The upper half of a lit globe needs its picture: the Earth by day, and constellations when blue light shines from inside.

1. The finished globe is 210 mm across. Behind the picture lies a translucent wall of impact polystyrene, 104.65 mm in outside radius, which is injected against it and must bond to it.
2. At the pole the wall has a 7 mm bearing hole. A fixed ring, 13.6 mm inside and 16 mm outside, touches the surface if the globe is lifted, so there must be surface under it. A 29 mm cap hides the pole.
3. The picture must meet the lower half's at the equator and line up with it, so it needs a fixed position in the mould.
4. Children's hands rub it daily, and a palm may press on it with 100 N.
5. 50,000 a year, with no pasting by hand.

Printing flat and forming afterwards gives a sharp picture on a ball without hand work. The film is impact polystyrene, like the wall behind it, so the two shrink alike. The constellation mask is printed on the inner face, out of reach of hands, in an ink that must bond to the wall. The Earth is printed on the outer face, as this film is too milky to show it sharply from behind. There hands do rub it, so it needs a clear lacquer over it that stretches with the film, and a rub test on a formed sample must prove it.

The blank is 0.7 mm thick. A hemisphere has twice the area of its blank, so the formed film averages 0.35 mm, which fills the space between radii 104.65 and 105 mm. It is too thin to bear a palm by itself and relies on the bond, which a sample must prove.

The hole at the pole is 11 mm. That clears the bearing hole and still leaves film under the 13.6 mm ring. A 3 mm round notch in its edge sets the picture's angle in the mould, and the cap hides it. The notch reaches 7 mm from the axis, 0.2 mm past the ring's inner edge, so about 1.7 mm of that edge has no film under it. The other 41 mm rest on film and bridge the gap. The film stops 0.15 mm short of the equator, so that the two halves don't meet edge to edge.

The part in OpenSCAD (millimetres):

```openscad
// North skin.

$fn = 96;

globe_r = 105;
film_t = 0.7;
seam = 0.15;
skin_t = film_t / 2;  // a hemisphere has twice the area of its blank
shell_r = globe_r - skin_t;
north_skin_hole_d = 11;
skin_notch_d = 3;
pole = 1;  // 1 for north, -1 for south
hole_d = north_skin_hole_d;

hole_r = hole_d / 2;
skin_fn = 180;  // facets around the globe

function arc(r, from, to, steps = skin_fn / 4) = [
    for (i = [0 : steps])
        let (a = from + (to - from) * i / steps)
        r * [cos(a), sin(a)]
];

module skin() {
    rotate_extrude($fn = skin_fn)
        polygon(concat(
            arc(globe_r, asin(seam / globe_r), acos(hole_r / globe_r)),
            arc(shell_r, acos(hole_r / shell_r), asin(seam / shell_r))
        ));
}

module notch() {
    translate([hole_r, 0, 0])
        cylinder(h = globe_r + 1, d = skin_notch_d);
}

mirror([0, 0, pole < 0 ? 1 : 0])
    difference() {
        skin();
        notch();
    }
```
